- Keeps a 5.6 kg slide-in battery in a drone's bay, and is opened by a gloved hand for every change.
- Two fixed rods stick out behind the bay, 196 mm apart on a level line. Each ends in a journal 8 mm thick and 3.8 mm long, closed by a 12 mm washer. A wave spring on the first rod takes 0.8 mm of that length.
- The battery is 166 mm wide, centred between the rods, with a flat back that bears near its side edges. It must slide out past the open latch.
- A sprung locking pin comes in a barrel with an M10 × 1 thread. Its seat in the bay's frame is 20 mm beyond the second rod, on the same line.
- Load: 110 N rearward, from 2 g.
- Dust, pesticide, water.
- 300 a year.

A flat bar that turns on one rod and drops over the other needs no loose parts, so I cut it by laser from 3 mm aluminium 5052-H32. With the 0.8 mm spring it fills the journal's length exactly.

The bar is 18 mm wide and 234 mm long. Hanging open from its rod, its edge is 98 - 9 = 89 mm from the middle, 6 mm clear of the battery.

The battery pushes near its edges, about 16 mm inside each rod. Half of 110 N on that arm is 0.9 N m, and the 18 × 3 section sees about 33 MPa.

The pivot hole is 8.3 mm. The notch for the second rod is 9 mm wide inside and about 10 mm at its mouth, so it finds the rod by itself, and the 12 mm washer still overlaps it by 1.3 mm a side. Beyond the notch, a tapped M10 × 1 hole carries the locking pin's barrel.

The model, in build123d:

```python
"""Battery latch."""

import math
from functools import cache
from build123d import *

SUB = Mode.SUBTRACT
pillar_at = (98, 606)
latch_w = 18
latch_t = 3
latch_lock = 20  # from the second tie rod to the sprung pin
tie_journal = 8


def outline(points, inset=0, least=0.4):
    """A face through corners (x, y) or (x, y, radius), its sides moved in by inset: one size, or one for each side. No radius shrinks below least."""
    count, corners = len(points), [Vector(*p[:2]) for p in points]
    turn = math.copysign(1, sum(a.cross(b).Z for a, b in zip(corners, corners[1:] + corners[:1])))
    insets = inset if isinstance(inset, list) else [inset] * count
    ways = [(b - a).normalized() for a, b in zip(corners, corners[1:] + corners[:1])]
    edges, ends = [], []
    for k, (corner, after) in enumerate(zip(corners, ways)):
        before = ways[k - 1]
        bend = before.cross(after).Z
        corner += (after * insets[k - 1] - before * insets[k]) * (turn / bend)
        if len(points[k]) < 3:
            ends.append((corner, corner))
            continue
        r = max(points[k][2] - math.copysign(1, bend * turn) * min(insets[k - 1], insets[k]), least)
        half = math.acos(before.dot(after)) / 2
        ends.append((corner - before * (r * math.tan(half)), corner + after * (r * math.tan(half))))
        edges.append(Edge.make_three_point_arc(ends[k][0], corner + (after - before).normalized() * (r / math.cos(half) - r), ends[k][1]))
    edges += [Edge.make_line(a[1], b[0]) for a, b in zip(ends, ends[1:] + ends[:1])]
    return Face(Wire(edges))


@cache
def make_battery_latch():
    """A bar behind the pack: it turns on one tie rod, its notch drops on to the other, and a sprung pin locks it there. The origin is on the first rod's axis; y is up and z points rearward."""
    span, seat = 2 * pillar_at[0], tie_journal / 2 + 0.15
    end = span + latch_lock + latch_w / 2
    with BuildPart() as latch:
        with BuildSketch():
            add(outline([(-latch_w / 2, -latch_w / 2, 8), (end, -latch_w / 2, 8), (end, latch_w / 2, 8), (-latch_w / 2, latch_w / 2, 8)]))
            Circle(seat, mode=SUB)
            with Locations((span + latch_lock, 0)):
                Circle(5, mode=SUB)
            add(outline([(span - 5.5, -latch_w), (span + 5.5, -latch_w), (span + 4.5, tie_journal / 2, 3), (span - 4.5, tie_journal / 2, 3)]), mode=SUB)
        extrude(amount=latch_t)
    return latch.part


result = make_battery_latch()
```
